In a wire feeder, a hand-released lever presses a roll on the wire with 210 N. Take the pivot as origin: it is a ground 8 mm shoulder, 25 mm long, standing on a steel plate. The roll, 30 mm across and 7.8 mm wide with its shims, turns on an 8 mm pin at (−28, −3) mm, its middle 14 mm above the plate. A spring-loaded M5 swing bolt, with a 7 mm sleeve round it that widens at its top in a 45° cone to 12 mm, pulls down at x = −53 mm, 7 mm above the plate, and must swing out backwards to free the lever. The lever then opens 17° under a ceiling 22 mm above the pivot. Every feeder has one, so 400 a year.

The lever ratio gives the spring force: 210 N × 28 / 53 = 111 N. At the roll's pin the bending moment is about 2.8 N m, and the section left beside slot and pin hole sees some 5 MPa. Aluminium is ample, so the lever is milled from 6061-T6 plate.

It is 24.8 mm thick on the 25 mm shoulder. That long bearing keeps the roll square to the wire and leaves 0.2 mm of play. An 8 mm slot takes the roll with 0.2 mm to spare, and the pin's hole is blind, so the pin cannot work through.

The free end is a fork, 8 mm wide and open to the rear, which lets the bolt swing out. A chamfer at its mouth gives the sleeve a seat and stops it slipping out under load. At 14 mm high, the end rises to about 20.5 mm when open, just under the ceiling.

The model, in CadQuery:

```python
"""Pressure lever. x runs forward, y up and z out from the steel plate; the pivot is at x 22, y 68, and the plate's face at z 10."""

import cadquery as cq

LEAD_IN = 0.5
WIRE_Y, WIRE_Z, ROLL_X, ROLL_R = 50, 24, -6, 15
DRIVE_PLATE_Z = 10
LEVER_Y = WIRE_Y + ROLL_R
LEVER_Z = DRIVE_PLATE_Z + 0.1
LEVER_T = 24.8
LEVER_W = 14
LEVER_ENDS = (-36, 30)
LEVER_PIVOT_D, LEVER_PIVOT_AT = 8, (22, LEVER_Y + 3)
ROLL_PIN, ROLL_PIN_AT, ROLL_SLOT = (8, 20), (ROLL_X, LEVER_Y), (37, 8)
SPRING_X = -31
SPRING_Z = 17
FORK_W = 8

(tip, tail), low, high = LEVER_ENDS, LEVER_Y - LEVER_W / 2, LEVER_Y + LEVER_W / 2

lever = (
    cq.Workplane("XY", origin=(0, 0, LEVER_Z))
    .polyline([(tip, low), (6, low), (tail, low + 4), (tail, high + 3), (16, high + 3), (SPRING_X + 10, high), (tip + 1, high), (tip, high - 1)])
    .close()
    .extrude(LEVER_T)
    .faces(">Z")
    .workplane(origin=(0, 0, 0))
    .pushPoints([LEVER_PIVOT_AT])
    .hole(LEVER_PIVOT_D)
    .faces(">Z")
    .workplane(origin=(0, 0, 0))
    .pushPoints([ROLL_PIN_AT])
    .hole(*ROLL_PIN)
)

roll_slot = (
    cq.Workplane("XZ", origin=(ROLL_X, LEVER_Y, WIRE_Z))
    .slot2D(*ROLL_SLOT)
    .extrude(LEVER_W, both=True)
)

# A slot from the spring's place outward.
fork_slot = (
    cq.Workplane("XZ", origin=(SPRING_X - FORK_W / 2, high, SPRING_Z))
    .slot2D(2 * FORK_W, FORK_W)
    .extrude(LEVER_W)
)

# A bore with a lead-in at the mouth.
fork_seat = (
    cq.Workplane("XY", origin=(SPRING_X, high, SPRING_Z))
    .polyline([(0, 0), (FORK_W / 2 + LEAD_IN, 0), (FORK_W / 2, -LEAD_IN), (FORK_W / 2, -LEVER_W), (0, -LEVER_W)])
    .close()
    .revolve(360, (0, 0, 0), (0, 1, 0))
)

result = lever.cut(roll_slot).cut(fork_slot).cut(fork_seat)
```
